This collar closes the hose swivel at the top of a pool cleaner and carries a free-turning bumper wheel. Heights run up the tube's axis from the body's shoulder.

The ASA neck is 48 mm in diameter and ends at 26 mm. On each side it has a lug 6.5 wide, 4.8 long and 0.95 proud, with its flat lower face at 19.5, set 6.5 mm toward the back. On the neck lies a stack of bearings, 47.9 mm across, up to 32.3; the upper one's sleeve, 42.9 mm across, goes on to 39.3. A 40 mm spigot turns inside and comes out at the top, where the hose cuff stops at 45.9. The wheel's hub has a 47.3 mm bore and sits from 34.9 to 41; its skirt, 56.6 mm inside, hangs round the collar down to 30.5.

The hose pulls the stack upward with 60 N. Sun and chlorine; 30,000 a year. Servicing should need no special tools.

PP bends without cracking, which suits a part that snaps at both ends. Plain PP turns brittle in the sun, so the grade must be UV-stabilised. It is moulded in split halves with a core for the bore.

Two windows, 7 × 6.5 mm, drop over the neck's lugs. The bore there is 48.3 mm, so each lug holds on 0.78 × 6.5 = 5.1 mm². At 30 N apiece that is 6 MPa. A raised frame round each window replaces the material that was cut out. Eight ribs inside the wider skirt steady the collar on the neck.

A ceiling 0.15 mm above the bearing stack takes the hose's pull, and a 43 mm seat beyond it holds the upper sleeve.

Outside, a 46.8 mm seat gives the wheel 0.25 mm a side. Two barbs, 0.85 mm proud, keep it on. With only two, the hub can go oval to pass them, where a full bead would have to stretch it all round. The collar ends 1.5 mm short of the cuff.

CAD program (CadQuery, mm):

```python
"""Swivel collar. z = 0 is the lower edge, 0.3 mm above the body's shoulder; x points away from the body's back."""

import math
import cadquery as cq


def tan(degrees):
    return math.tan(math.radians(degrees))


WALL = 2.5
DRAFT = 0.7
PLAY = 0.15  # between the bearing stack and the ceiling
RIB = 1.5
TUBE = [(45, -27.7, 33.5, 27.8, 12), (376, -28.8, 29.5, 26.8, 10)]
SHOULDER = [TUBE[1], (388, -28.5, 28.7, 26.6, 9), (400, -27.1, 27.1, 25.9, 6), (411, -24.6, 24.6, 24.7, 2)]
NECK_R, NECK_START, NECK_END = 24, SHOULDER[-1][0], 437
LUG_U, LUG_S, LUG_WIDTH, LUG_LENGTH, LUG_PROUD, LUG_PLAY = -6.5, 430.5, 6.5, 5.5, 0.95, 0.25
JOURNAL_R = 20
THRUST = 2.4
BEARING_WEB = 1.8
BEARING_SLEEVE = 7
SWIVEL_PLAY = 0.15
SWIVEL_S = NECK_END + BEARING_WEB + SWIVEL_PLAY + THRUST / 2
COLLAR_START, COLLAR_R, COLLAR_LIP_R, COLLAR_CREST, COLLAR_BAND, WAIST_R = NECK_START + 0.3, 28.6, 27, 9, 15, 26.7
COLLAR_WALL, COLLAR_RIBS = 2.3, 8
COLLAR_CEILING = 2 * SWIVEL_S - NECK_END + PLAY
COLLAR_SHOULDER = COLLAR_CEILING + COLLAR_WALL
COLLAR_WINDOW = LUG_S - LUG_PLAY - COLLAR_START + (LUG_LENGTH + 1) / 2
SEAT_R, BEAD, BEAD_LENGTH, BEAD_WIDTH = 23.4, 0.85, 3, 12
FRAME_Y, FRAME_WIDTH, FRAME_LENGTH = 31, 12.5, 14.5
WHEEL_S = 447
HUB_TOP = 5
COLLAR_TOP = WHEEL_S + HUB_TOP + 0.4 + BEAD_LENGTH - COLLAR_START


def collar_bore():
    """The collar's inside, with the ribs that steady it on the neck and the seat of the upper bearing ring."""
    ceiling, bore, skirt = COLLAR_CEILING - COLLAR_START, NECK_R + 0.05, NECK_R + LUG_PROUD + LUG_PLAY
    seat, seat_end, hole = NECK_R - WALL, ceiling + BEARING_SLEEVE + 0.5, JOURNAL_R + 0.5
    part = (
        cq.Workplane("XZ")
        .polyline([(0, 0), (skirt + 0.15, 0), (skirt, COLLAR_BAND - 4), (bore + 0.15, COLLAR_BAND + 1), (bore, ceiling), (seat + 0.1, ceiling),
                   (seat, seat_end), (hole + 0.05, seat_end), (hole, COLLAR_TOP), (0, COLLAR_TOP)])
        .close()
        .revolve(360, (0, 0, 0), (0, 1, 0))
    )
    rib = (
        cq.Workplane("XY", origin=(0, 0, 0.8))
        .moveTo(bore + 0.25 + COLLAR_WALL / 2, 0)
        .rect(COLLAR_WALL, RIB - 0.3)
        .workplane(offset=COLLAR_BAND + 1.5 - 0.8)
        .moveTo(bore + 0.11 + COLLAR_WALL / 2, 0)
        .rect(COLLAR_WALL, RIB + 0.1)
        .loft(ruled=True)
    )
    for k in range(COLLAR_RIBS):
        part = part.cut(rib.rotate((0, 0, 0), (0, 0, 1), 360 * k / COLLAR_RIBS))
    return part


def wheel_barb():
    """One of two catches; the wheel's hub goes oval to pass them."""
    catch = COLLAR_TOP - BEAD_LENGTH
    length = SEAT_R + 2
    foot = BEAD_WIDTH / 2 + 1
    tip = foot - length / tan(87)
    sector = (
        cq.Workplane("XY", origin=(0, 0, catch - 1))
        .polyline([(-foot, 0), (foot, 0), (tip, length), (-tip, length)])
        .close()
        .extrude(BEAD_LENGTH + 1)
    )
    return (
        cq.Workplane("XZ")
        .polyline([(SEAT_R - 1, catch - 0.15), (SEAT_R + BEAD, catch), (SEAT_R + BEAD, catch + 0.4), (SEAT_R - 0.5, COLLAR_TOP - 0.4),
                   (SEAT_R - 1, COLLAR_TOP - 0.4)])
        .close()
        .revolve(360, (0, 0, 0), (0, 1, 0))
        .intersect(sector)
    )


shoulder = COLLAR_SHOULDER - COLLAR_START
part = (
    cq.Workplane("XZ")
    .polyline([(0, 0), (0, COLLAR_TOP), (JOURNAL_R + 0.8, COLLAR_TOP), (SEAT_R - 0.4, COLLAR_TOP - 0.3), (SEAT_R, COLLAR_TOP - 1),
               (SEAT_R, shoulder + 0.1), (WAIST_R - 1, shoulder - 0.2), (WAIST_R - 0.2, shoulder - 1.5), (WAIST_R, COLLAR_BAND + 4)])
    .bezier([(WAIST_R, COLLAR_BAND + 4), (WAIST_R + 0.1, COLLAR_BAND - 1), (COLLAR_R, COLLAR_BAND), (COLLAR_R, COLLAR_CREST)])
    .tangentArcPoint((COLLAR_LIP_R, 0), relative=False)
    .close()
    .revolve(360, (0, 0, 0), (0, 1, 0))
)
barb = wheel_barb()
part = part.union(barb).union(barb.rotate((0, 0, 0), (0, 0, 1), 180))

# Framed windows for the neck's lugs
frame = cq.Sketch().rect(FRAME_WIDTH, FRAME_LENGTH).vertices().fillet(4.5)
windows = [cq.Plane(origin=(LUG_U, side * JOURNAL_R, COLLAR_WINDOW), xDir=(1, 0, 0), normal=(0, side, 0)) for side in (1, -1)]
for window in windows:
    part = part.union(cq.Workplane(window).placeSketch(frame).extrude(FRAME_Y - JOURNAL_R, taper=6))
    opening = (
        cq.Workplane(window)
        .rect(LUG_WIDTH + 2 * LUG_PLAY, LUG_LENGTH + 1)
        .workplane(offset=FRAME_Y)
        .rect(LUG_WIDTH + 2 * LUG_PLAY + 2 * FRAME_Y * tan(DRAFT), LUG_LENGTH + 1 + 2 * FRAME_Y * tan(DRAFT))
        .loft(ruled=True)
    )
    part = part.cut(opening)

result = part.cut(collar_bore())
```
